A robot's encoder battery, 72 × 28 mm and 90 g, sits behind a window of 76 × 32 in the base's rear plate. We need the piece that closes this window and carries the battery, so that both come out together; 1,500 a year. Measured from the window's centre (across, up), the plate has M4 threads at (48, −22), (48, 14), (−46, −14) and (−28, 40), and the battery has M3 threads at (±31, 0). A 1 mm rubber gasket lies between, against dust and splashes. Keep clear of another plate that fills −2 to 60 across from 28 upward, a 7 mm screw head at (−7, 34), a grease fitting of 20 diameter at (−34, 65), and an 8.5 screw head at (−52, −35).

The battery is light and the base stands still, so the cover only has to stay flat enough to press a gasket. Steel sheet 2 mm thick does that. It is laser-cut, because this outline needs no bend and no tool, then deburred and painted.

The outline follows the free room. Over most of its width it stops 22 above the window's centre, 6 under the neighbouring plate. On one side it rises to 48 to reach the fourth screw, and still ends 7 below the grease fitting. The lower corner by the screw head is cut off at 45°, which leaves about 5 mm round that head instead of under 2.

Four 4.5 holes take the cover's screws. Two 3.4 holes, 62 apart, hold the battery from outside, so undoing the four M4 brings out cover and battery as one. Both of these holes lie inside the gasket's opening, so the gasket does not keep splashes out of them: each M3 head is set on a ring of sealant when the battery is screwed on. Changing the battery breaks these rings, so the new one's screws get fresh sealant.

The model, in build123d:

```python
"""Battery cover, seen from inside the base: x runs across and y up, with the window's centre at (-84, 44); z = 0 is the outer face."""

import math
from build123d import *

SHEET = 2
CLEARANCE = {3: 3.4, 4: 4.5, 5: 5.5, 6: 6.6, 8: 9, 10: 11}


def polar(radius, angle, centre=(0, 0)):
    return centre[0] + radius * math.cos(math.radians(angle)), centre[1] + radius * math.sin(math.radians(angle))


def circle(d, count, start=0, centre=(0, 0)):
    return [polar(d / 2, start + 360 * k / count, centre) for k in range(count)]


def machine(features):
    """Cuts seats, flats and holes from the part in hand."""
    add([cutter for feature in features for cutter in feature.cutters()], mode=Mode.SUBTRACT)


def outline(points):
    """A polygon; a third number rounds that corner."""
    with BuildSketch() as sketch:
        Polygon(*[point[:2] for point in points], align=None)
        for x, y, radius in [point for point in points if len(point) == 3]:
            fillet(sketch.vertices().sort_by_distance((x, y, 0))[0], radius)
    return sketch.face()


def discs(d, points):
    with BuildSketch() as sketch:
        with Locations(*points):
            Circle(d / 2)
    return sketch.sketch


BATTERY = (-84, 44)
BATTERY_SPAN = 62  # these two holes lie inside the gasket's opening, so their screws' heads are set on sealant
BATTERY_COVER_POINTS = [(-36, 22), (-36, 58), (-130, 30), (-112, 84)]


def battery_cover_view():
    return outline([(-28, 15, 4), (-28, 66, 4), (-98, 66, 4), (-98, 92, 4), (-138, 92, 4), (-138, 24, 4), (-129, 15, 4)])


view = battery_cover_view()
thickness = SHEET
openings = [discs(CLEARANCE[4], BATTERY_COVER_POINTS), discs(CLEARANCE[3], circle(BATTERY_SPAN, 2, 0, BATTERY))]
taps = ()

with BuildPart() as sheet:
    with BuildSketch():
        add(view)
        for opening in openings:
            add(opening, mode=Mode.SUBTRACT)
    extrude(amount=thickness)
    if taps:
        machine(taps)

result = sheet.part
```
